A solid front tyre, 535 mm across and 200 wide, needs a cover that keeps feet and falling scale off it. Measured from the wheel's axis, the cover sits on an arc-shaped flange of 327 mm outer radius. That flange runs from 15° above horizontal in front, over the top, to 36° below horizontal behind. It stands against a frame plate 125 mm inboard of the tyre. A 12 mm side skirt, also of 327 mm radius, closes the cover's outer edge. Frame beams behind the wheel are cut back to a radius of 336 mm, and nothing may stand more than 385 mm out from the frame plate. Someone may step on the outer edge with 1 kN. Twelve a year.

The flange and skirt share one radius, so the cover can be a plain part-cylinder. A strip of 8 mm S355, 365 mm wide and about 1,160 long, is laser-cut and rolled to 335 mm outside radius. Rolling needs no special tool.

The inside stands 59 mm off the tread, which gives lumps of scale room to pass. Outside, 1 mm remains to the frame beams. The width carries the cover 40 mm past the tyre, so the skirt inside its edge still clears the tyre by 28 mm.

For the foot load, I take a 200 mm length of the cover as a flat cantilever: 1,000 × 365 / (200 × 8² / 6) = 171 MPa. The curve makes the real part stiffer than that.

The part in FreeCAD (millimetres):

```python
"""Mudguard."""

import math
import FreeCAD as App
import Part
from FreeCAD import Vector

WIDTH_X = 880
SIDE_X = 485
SIDE_T = 30
GUARD_R, GUARD_T, GUARD_FRONT, GUARD_REAR = 335, 8, 165, -36
UP = Vector(0, 0, 1)


def polar(r, angle):
    return Vector(r * math.cos(math.radians(angle)), r * math.sin(math.radians(angle)), 0)


def guard_sector(inner, outer):
    middle = (GUARD_REAR + GUARD_FRONT) / 2
    edges = [
        Part.Arc(polar(outer, GUARD_REAR), polar(outer, middle), polar(outer, GUARD_FRONT)).toShape(),
        Part.LineSegment(polar(outer, GUARD_FRONT), polar(inner, GUARD_FRONT)).toShape(),
        Part.Arc(polar(inner, GUARD_FRONT), polar(inner, middle), polar(inner, GUARD_REAR)).toShape(),
        Part.LineSegment(polar(inner, GUARD_REAR), polar(outer, GUARD_REAR)).toShape(),
    ]
    return Part.Face(Part.Wire(edges))


guard = guard_sector(GUARD_R - GUARD_T, GUARD_R).extrude(UP * (WIDTH_X - SIDE_X - SIDE_T))

result = guard
Part.show(result)
```
